A tipping deck hangs on two hinges, and in each an M16 bolt, tightened to 80 Nm, clamps this piece between fork plates 40 mm apart. Outside, it turns through up to 60° in two flanged bronze bushes of 22 mm bore, each 15 mm long and together 38 mm over their flanges. It carries up to 9 kN across its axis, slowly, in rain and grit. Yearly need: 300.

The sleeve is both the journal and the spacer that keeps the tightened bolt from pinching the bushes. Its length settles that: at 39.6 mm it is 1.6 mm longer than the bushes, so the deck swings freely, and 0.4 mm shorter than the gap, so the bolt draws the plates hard onto its ends and it turns with the fork.

80 Nm on an M16 bolt makes about 25 kN of clamp. The ring is 21.9 mm outside with a 16.5 mm bore; at its chamfered ends 129 mm² is left, which sees about 194 MPa. Tempered 42CrMo4 bar has ample strength for this.

It is turned and then hard-chromed 15 µm thick against rust and grit, which leaves about 0.07 mm of running clearance. The bushes see 9,000 / (22 × 30) = 14 MPa. Chamfers of 0.5 mm outside lead it in.

The model, in CadQuery:

```python
"""Hinge sleeve."""

import cadquery as cq

CLEAR = {3: 3.4, 4: 4.5, 5: 5.5, 6: 6.6, 8: 9, 10: 11, 12: 13, 16: 16.5}
LEAD_IN = 0.5
STACK_PLAY = 0.4  # between two welded plates and what goes in between them; the bolt draws the plates in
RAIL_W = 40
HINGE_BOLT = 16
BUSH_BORE = 22
SLEEVE_D, SLEEVE_L = BUSH_BORE - 0.1, RAIL_W - STACK_PLAY  # before its chrome


outside = SLEEVE_D
bore = CLEAR[HINGE_BOLT]
length = SLEEVE_L

result = (
    cq.Workplane("XY")
    .circle(outside / 2)
    .extrude(length)
    .faces("<Z or >Z")
    .edges()
    .chamfer(LEAD_IN)
    .cut(cq.Workplane("XY").circle(bore / 2).extrude(length))
)
```
